One lobe of a ceiling robot's base needs a shell that hides its motor and cables. Measure from the robot's centre line and the plate's top: x along the lobe, y along the motor, z up. The 20 mm plate ends at x = 280 and y = 330, then cuts back from (125, 330) to (0, 196). Its corners at x = 280, 125 and 0 have radii of 32, 45 and 60 mm. Its edge has M4 threads at z = −10, at (280, 86), (280, 237), (155, 330), (38, 236) and (−36, 176). Round the drive's axis, x = 200 and z = −110, lie a bracket of radius 74 from y = 48 to 124 and a 100 mm square motor, corners cut to radius 65, up to y = 318. A plug reaches in to x = 118. Near the centre, cables hang to z = −77, and a flat guard of radius 108 round the centre line has its underside at z = −81.5. The next lobe's hub, 120° on, sweeps 86 mm inward from its own axis, over y = ±38 of that lobe. Eighty a year.

A shell this large in small numbers suits vacuum forming: 6 mm ABS over a simple mould, then trimmed. The sheet stretches to about twice its area, which leaves the 3 mm drawn as an average; 3 mm sheet would end at about 1.5. The upright walls lean in by 3° so that it comes off.

The belly is round about the drive's axis, with an inner radius of 75 mm. That clears the bracket by 1 mm and the motor's corners by 10. Its inner side leans further out along the motor, up to 46°, which makes room for the plugs. Toward the centre the floor lies at z = −84, under the cables and 2.5 mm below their guard. The end at y = 50 stays open: the bracket fills it from x = 126 outward, and nearer the centre the cables pass through.

A wing runs on toward the next lobe and is cut out round that hub, 4 mm from its side and about 2 mm from its sweep.

Leaning walls would meet the plate's upright edge badly, so each of the five screws has an upright land, 12 mm wide, with a 4.5 mm hole.

The part in FreeCAD (millimetres):

```python
"""Cover."""

import math
import FreeCAD as App
import Part
from FreeCAD import Vector

BASE_R = 200  # centre line to each shoulder axis
DROP = 110  # plate's top to the shoulder axes
POSE = (156, -24, -742)  # the platform's centre, from the middle of the shoulder plane
CLEAR = {3: 3.4, 4: 4.5, 5: 5.5, 6: 6.6, 8: 9, 12: 13.5}
LOBE_X, LOBE_Y = 280, 330  # a lobe's outer edge and its end
NOTCH_X, KNEE_X = 170, 125  # the edge behind the hub; where the end turns in
CORNER_R = 32
KNEE_R = 45
WAIST_R = 60
BRACKET_Y = 86  # the middle of the bracket
RIM_Z = -10  # the covers' screws
TOOL_Z = -66
COVER_T, COVER_Y, COVER_FLOOR, COVER_BLEND, SEAM = 3, 50, -84, 28, 1.5
COVER_DRAFT, SKIRT, LAND_W = 3, 22, 12  # the walls lean in, and cross the plate's outline just under it; upright lands take the screws
COVER_LEAN = [(40, 4), (90, 8), (140, 18), (190, 31), (240, 41), (290, 45), (340, 46)]  # y, and the belly's inner side from upright
WING_Y, WING_X, TRIM_R = -42, 112, 10  # the cut-out for the next hub, in that lobe's frame
PANEL_SCREWS = (140, 237)
TOP = DROP - POSE[2] - TOOL_Z  # from the robot's tool flange up to the plate's top; here only a length that cuts right through
THIRDS = [App.Placement(Vector(0, 0, 0), App.Rotation(Vector(0, 0, 1), 120 * k)) for k in range(3)]


def facing(at, out):
    """A place on a face, with z pointing out of it."""
    return App.Placement(Vector(*at), App.Rotation(Vector(0, 0, 1), Vector(*out)))


def rim_screws():
    """A cover's screws in the plate's edge: one in the outer wall, one in the end, one in the diagonal and one in the wing."""
    knee, waist = Vector(KNEE_X, LOBE_Y, RIM_Z), Vector(0, NOTCH_X / math.cos(math.radians(30)), RIM_Z)
    along = knee - waist
    return [facing((LOBE_X, BRACKET_Y, RIM_Z), (1, 0, 0)), facing((155, LOBE_Y, RIM_Z), (0, 1, 0)),
            facing(waist + along * 0.3, (-along.y, along.x, 0)), THIRDS[1] * facing((NOTCH_X, WING_Y - 15, RIM_Z), (1, 0, 0))]


def side_screw(y):
    return facing((LOBE_X, y, RIM_Z), (1, 0, 0))


def rounded_wire(corners):
    """A closed wire round the corners, each a point and its radius (0 leaves it sharp)."""
    turns = []
    for i, (point, radius) in enumerate(corners):
        if not radius:
            turns.append([point])
            continue
        back = (corners[i - 1][0] - point).normalize()
        ahead = (corners[(i + 1) % len(corners)][0] - point).normalize()
        half = back.getAngle(ahead) / 2
        reach = radius / math.tan(half)
        middle = point + (back + ahead).normalize() * (radius / math.sin(half) - radius)
        turns.append([point + back * reach, middle, point + ahead * reach])
    edges = []
    for i, turn in enumerate(turns):
        edges.append(Part.LineSegment(turns[i - 1][-1], turn[0]).toShape())
        if len(turn) == 3:
            edges.append(Part.Arc(*turn).toShape())
    return Part.Wire(edges)


DRAFT = math.radians(COVER_DRAFT)
BELLY_R = (LOBE_X - BASE_R - (DROP - SKIRT) * math.tan(DRAFT)) * math.cos(DRAFT)


def cover_section(y, lean, out, top):
    """Across the lobe at y: outer wall, round belly, leaning inner side, blend and floor; out is the distance from the cover's inner skin."""
    r, blend, far = BELLY_R + out, COVER_BLEND - out, -160
    s, c = math.sin(math.radians(lean)), math.cos(math.radians(lean))
    floor, span = COVER_FLOOR - out, math.radians(90 - lean)
    axis = Vector(BASE_R, y, -DROP)
    keel, chine, flat = axis - Vector(0, 0, r), axis - Vector(r * c, 0, r * s), Vector(30, y, floor)
    rise = floor - blend * (1 - s)
    pivot = Vector(chine.x - (rise - chine.z) * s / c - blend * c, y, floor - blend)
    belly = [axis - Vector(math.sin(span * i / 12), 0, math.cos(span * i / 12)) * r for i in range(1, 13)]
    turn = [pivot + Vector(math.sin(span * i / 8), 0, math.cos(span * i / 8)) * blend for i in range(8, -1, -1)]
    poles = [keel, keel - Vector(span * r / 36, 0, 0), *belly]
    poles += [chine + (turn[0] - chine) * f for f in (0.15, 0.5, 0.85)]
    poles += turn
    poles += [turn[-1] + (flat - turn[-1]) * f for f in (0.15, 0.5, 1)]
    flank = Part.BSplineCurve()
    flank.buildFromPolesMultsKnots(poles, [4] + [1] * (len(poles) - 4) + [4], list(range(len(poles) - 2)), False, 3)
    bilge = axis + Vector(r * math.cos(DRAFT), 0, -r * math.sin(DRAFT))
    walls = Part.makePolygon([flat, Vector(far, y, floor), Vector(far, y, top),
                              Vector(bilge.x + (top - bilge.z) * math.tan(DRAFT), y, top), bilge]).Edges
    half = (DRAFT + math.pi / 2) / 2
    arc = Part.Arc(bilge, axis + Vector(math.cos(half), 0, -math.sin(half)) * r, keel)
    return Part.Wire([flank.toShape(), *walls, arc.toShape()])


def cover_plan(out, z):
    """The walls' outline at height z, where they have leaned in or out by their draft."""
    out += (z + SKIRT) * math.tan(DRAFT)
    waist, far = Vector(0, NOTCH_X / math.cos(math.radians(30)), 0), THIRDS[1].multVec(Vector(NOTCH_X, 130, 0))
    points = [Vector(2 * LOBE_X, 0, 0), Vector(2 * LOBE_X, LOBE_Y, 0), Vector(KNEE_X, LOBE_Y, 0), waist, far, Vector(far.x, 0, 0)]
    radii = [0, 0, KNEE_R + out, WAIST_R - out, 0, 0]
    sides = [points[(i + 1) % len(points)] - p for i, p in enumerate(points)]
    normals = [Vector(d.y, -d.x, 0).normalize() for d in sides]
    corners = []
    for i, point in enumerate(points):
        before, after = normals[i - 1], normals[i]
        shift = (before + after) * (out / (1 + before.dot(after)))
        corners.append((point + shift + Vector(0, 0, z), radii[i]))
    return rounded_wire(corners)


def cover_body(out, top):
    """The solid that a skin of the cover bounds, running on past its open edges."""
    sections = [cover_section(y, lean, out, top) for y, lean in COVER_LEAN]
    plan = Part.makeLoft([cover_plan(out, top), cover_plan(out, top - 2 * DROP)], True, True)
    body = Part.makeLoft(sections, True, False, False, 8).common(plan)
    walls = []
    for f in body.Faces:
        u0, u1, v0, v1 = f.ParameterRange
        normal = f.normalAt((u0 + u1) / 2, (v0 + v1) / 2)
        if f.CenterOfMass.y > COVER_Y and abs(normal.y) > 0.1 and abs(normal.z) < 0.1:
            walls.append(f)
    edges = [e for f in walls for e in f.Edges]
    rounded = [e for e in edges if sum(e.isSame(g) for g in edges) == 1 and e.CenterOfMass.z < top - 1 and e.CenterOfMass.x > -150]
    return body.makeFillet(CORNER_R + out, rounded)


def wing_trim():
    """What is cut from the wing, in the next lobe's frame: room for its hub, and the seam with its cover."""
    trim = rounded_wire([(Vector(0, COVER_Y - SEAM, -TOP), 0), (Vector(WING_X, COVER_Y - SEAM, -TOP), 0),
                         (Vector(WING_X, WING_Y, -TOP), TRIM_R), (Vector(LOBE_X, WING_Y, -TOP), 0),
                         (Vector(LOBE_X, 200, -TOP), 0), (Vector(0, 200, -TOP), 0)])
    return Part.Face(trim).extrude(Vector(0, 0, 2 * TOP))


def land(screw, inner, outer, top=0):
    """A wedge on the plate's edge at a cover screw, between two distances from that edge; its flanks run out gently."""
    half, flare = LAND_W / 2, 4 * (outer - inner)
    rim = Vector(screw.Base.x, screw.Base.y, top)
    out = screw.Rotation.multVec(Vector(0, 0, 1))
    side = Vector(-out.y, out.x, 0)
    outline = [(inner, -half), (outer, -half - flare), (outer, half + flare), (inner, half), (inner, -half)]
    face = Part.Face(Part.makePolygon([rim + out * a + side * b for a, b in outline]))
    return face.extrude(Vector(0, 0, -top - SKIRT - 8))


def cover_shell():
    outer, inner = cover_body(COVER_T, 10), cover_body(0, 10)
    trim = wing_trim().transformed(THIRDS[1].toMatrix())
    # the cover ends at the plate's top and at COVER_Y
    shell = outer.common(Part.makeBox(600, 300, 300, Vector(-200, COVER_Y, -300)))
    return shell.cut(trim).cut(inner)


PLAIN_SCREWS = [*rim_screws(), side_screw(PANEL_SCREWS[1])]
screws = PLAIN_SCREWS

shell, lands, recesses = cover_shell(), [land(s, 0, COVER_T / 2) for s in screws], [land(s, COVER_T, 2 * COVER_T, 1) for s in screws]
cover = shell.fuse(lands).removeSplitter()
cover = cover.cut(recesses)
holes = []
for s in screws:
    out = s.Rotation.multVec(Vector(0, 0, 1))
    holes.append(Part.makeCylinder(CLEAR[4] / 2, 4 * COVER_T, s.Base - out * (2 * COVER_T), out))
cover = cover.cut(holes)

result = cover
Part.show(result)
```
